If a lift's controller fails at the top of travel, its crossbar runs on toward a fixed beam under the full force of a ball screw. Two of these parts, side by side, pass that force to the beam through a buffer each.

- From the beam's face to the crossbar's face at the end of normal travel: 104.8 mm.
- Buffer: 20 diameter, 15 high, with an M6 stud 8 long. It should just touch the crossbar there.
- Beam: a clear hole for an M6 screw that comes through from the far side and reaches about 11 mm past the face.
- Peak force of the screw: 10 kN, shared by the two.
- Needed: 2,000 a year, fitted by hand.

Subtracting the buffer from the gap leaves 89.8 mm, and that is the length. The rest is a plain strut in compression.

Hexagon bar in S235, 13 across flats, is sawn to length and tapped M6 at both ends, with 13 mm of thread. That takes both the buffer's stud and the beam's screw. The flats let a spanner hold the rod while the screw is tightened from the far side.

Each rod carries 5 kN. Over the 118 mm² left beside the thread that is 42 MPa. Even as a column with one free end, a hexagon this size and 90 long would yield before it buckled, so nothing calls for a thicker bar or a better steel. The rods are tumbled and zinc-plated.

The part in OpenSCAD (millimetres):

```openscad
// Stop rod. It hands an overrun of the crossbar straight back to the foot beam.

$fn = 96;
eps = 0.01;

PITCH = 1;  // M6

ARM_L = 300;
ARM_LOWEST = 12.5;
ARM_HIGHEST = 62;
FIXED_Y = ARM_L * cos(ARM_LOWEST) / 2;
SLIDER_TOP_Y = FIXED_Y - ARM_L * cos(ARM_HIGHEST);
BEAM_W = 36;
STOP_ROD_FLATS = 13;
STOP_BUFFER_H = 15;
STOP_ROD_Y = SLIDER_TOP_Y + BEAM_W / 2 + STOP_BUFFER_H;
STOP_ROD_L = FIXED_Y - BEAM_W / 2 - STOP_ROD_Y;

// A blind hole is drilled four pitches deeper than its thread.
module tapped(size, depth) {
    mouth = size / 2;
    r = (size - PITCH) / 2;
    drilled = depth + 4 * PITCH;
    rotate_extrude()
        polygon([
            [0, -eps],
            [mouth, -eps],
            [mouth, depth],
            [r, depth],
            [r, drilled],
            [0, drilled + r / tan(59)]
        ]);
}

difference() {
    cylinder(r = STOP_ROD_FLATS / 2 / cos(30), h = STOP_ROD_L, $fn = 6);
    tapped(6, 13);
    translate([0, 0, STOP_ROD_L])
        rotate([180, 0, 0])
            tapped(6, 13);
}
```
